Carries one shoulder drive of a delta robot under its cast base. 600 a year.

Datum: shoulder axis; x outward, y down, z along the axis from the arm's mid-plane.
- Base: underside at y = -85, with through holes for M10 screws at x = -44, -14, 42 and 74 and 8 mm dowels at x = -29 and 58, all at z = 41.
- Reducer: flange face at z = 52, 90 mm pilot, eight M5 on a 109 mm circle, flange 118 mm across.
- The arm's hub turns in front, up to z = 25.
- Lower end stop: a steel bar against the z = 30 face, held by M10 screws at (-70, 106) and (-70, 134). It takes 6.2 kN along -x at y = 120, z = 0.
- Drive torque: 268 N m at peak.
- A 6 mm gauge pin at (62, 0) sets the arm's zero.
- Two M5 spacers for covers and one M10 transport leg are screwed in from below at x = 9, -30 and -11, all at z = 41, into a face at y = 80.

Between the arm's hub and the reducer's flange there are 27 mm. A 22 mm plate fills them with 5 mm to spare, and milling it from 6061 gives bore, foot and outline in one piece.

- The foot is 147 mm long, so the four M10 screws spread the 268 N m. The end stop loads them harder: its 6.2 kN acts 205 mm below the foot, which makes up to 1271 N m. About the foot's end at x = -63 that pulls the farthest screw with 5.3 kN; tightened with 60 N m, each clamps with about 30 kN. Their holes go 24 mm deep into the plate's edge, with the dowels between them.
- The 90 mm bore locates the reducer; its M5 threads go right through.
- The end stop sits on a horn that runs down to y = 149. At its root, y = 80, it is 38 mm wide. The 6.2 kN bends it there with 248 N m, or 47 MPa, and twists it with 254 N m, or about 58 MPa. 6061-T6 yields at about 275.
- The outer lower corner is cut away on a slant, since nothing loads it.
- Corners below the foot are rounded to 10 mm, which an ordinary cutter leaves and which eases the horn's root.

CAD program (FreeCAD, mm):

```python
"""Bracket."""

import math
import FreeCAD as App
import Part
from FreeCAD import Vector

BASE_Z = 85
BRACKET_Z, BRACKET_T, BRACKET_CHIN = 30, 22, 80
BRACKET_OUTLINE = [(-63, -BASE_Z), (84, -BASE_Z), (84, -10), (20, BRACKET_CHIN), (-44, BRACKET_CHIN), (-54, 149), (-82, 149), (-82, BRACKET_CHIN), (-63, 30)]  # its horn carries the lower stop
FOOT_SCREWS, FOOT_DOWELS = (-44, -14, 42, 74), (-29, 58)
REDUCER_PILOT = 90
REDUCER_CIRCLE = 109
ADAPTER_Z = 108
ADAPTER_T = 32
ADAPTER_SIZE = 110
BUFFER_ALONG = 120
LOWER_BAR = (20, 50)
LOWER_FACE = -60
LOWER_PITCH = 28
ZERO_HOLE, ZERO_D = (62, 0), 6  # a gauge pin through arm and bracket sets the encoder's zero
PILLARS = ((9, BRACKET_CHIN, BRACKET_Z + BRACKET_T / 2), (22, ADAPTER_SIZE / 2, ADAPTER_Z + ADAPTER_T / 2), (-30, BRACKET_CHIN, BRACKET_Z + BRACKET_T / 2))  # spacers for covers: the first and the last are screwed into this part, the middle one into the motor's adapter
LIFT_HOLE = (-11, BRACKET_CHIN, BRACKET_Z + BRACKET_T / 2)  # M10, behind the hatch: the robot travels on three legs screwed in here, and is raised on them without its forearms
LEAD_IN = 0.5
PRESS = 0.02


def polar(r, angle):
    return r * math.cos(math.radians(angle)), r * math.sin(math.radians(angle))


def on_circle(d, count, start=0):
    return [polar(d / 2, start + 360 * k / count) for k in range(count)]


def rounds(shape, points, d, z0, z1):
    """Round holes along z."""
    for x, y in points:
        shape = shape.cut(Part.makeCylinder(d / 2, abs(z1 - z0), Vector(x, y, min(z0, z1))))
    return shape


def bores(shape, points, way, d, depth, lead=0.0):
    """Holes from each point along way, with a lead-in chamfer."""
    for point in points:
        shape = shape.cut(Part.makeCylinder(d / 2, depth, Vector(*point), way))
        if lead:
            shape = shape.cut(Part.makeCone(d / 2 + lead, d / 2, lead, Vector(*point), way))
    return shape


FOOT_Y = BRACKET_Z + BRACKET_T / 2
REDUCER_SCREWS = on_circle(REDUCER_CIRCLE, 8, 22.5)
REDUCER_Z = BRACKET_Z + BRACKET_T
MIDDLE = [(0, 0, REDUCER_Z)]
LOWER_MIDDLE = (LOWER_FACE - LOWER_BAR[0] / 2, BUFFER_ALONG)
LOWER_SCREWS = [(LOWER_MIDDLE[0], BUFFER_ALONG + side * LOWER_PITCH / 2) for side in (1, -1)]


def bracket_blank():
    points = [Vector(x, y, BRACKET_Z) for x, y in BRACKET_OUTLINE]
    outline = Part.Face(Part.makePolygon(points + points[:1]))
    blank = outline.extrude(Vector(0, 0, BRACKET_T))
    # all upright edges but the two at the foot
    corners = [e for e in blank.Edges if e.BoundBox.ZLength > BRACKET_T / 2 and e.CenterOfMass.y > -BASE_Z + 1]
    return blank.makeFillet(10, corners)


bracket = bracket_blank()
bracket = bores(bracket, MIDDLE, Vector(0, 0, -1), REDUCER_PILOT, BRACKET_T, 1)
bracket = rounds(bracket, REDUCER_SCREWS, 5, BRACKET_Z, REDUCER_Z)
bracket = rounds(bracket, LOWER_SCREWS, 10, BRACKET_Z, REDUCER_Z)
bracket = rounds(bracket, [ZERO_HOLE], ZERO_D, BRACKET_Z, REDUCER_Z)
bracket = bores(bracket, [(x, -BASE_Z, FOOT_Y) for x in FOOT_SCREWS], Vector(0, 1, 0), 10, 24)
bracket = bores(bracket, [(x, -BASE_Z, FOOT_Y) for x in FOOT_DOWELS], Vector(0, 1, 0), 8 - PRESS, 13, LEAD_IN)
bracket = bores(bracket, PILLARS[::2], Vector(0, -1, 0), 5, 11)
bracket = bores(bracket, [LIFT_HOLE], Vector(0, -1, 0), 10, 20)

result = bracket.removeSplitter()
Part.show(result)
```
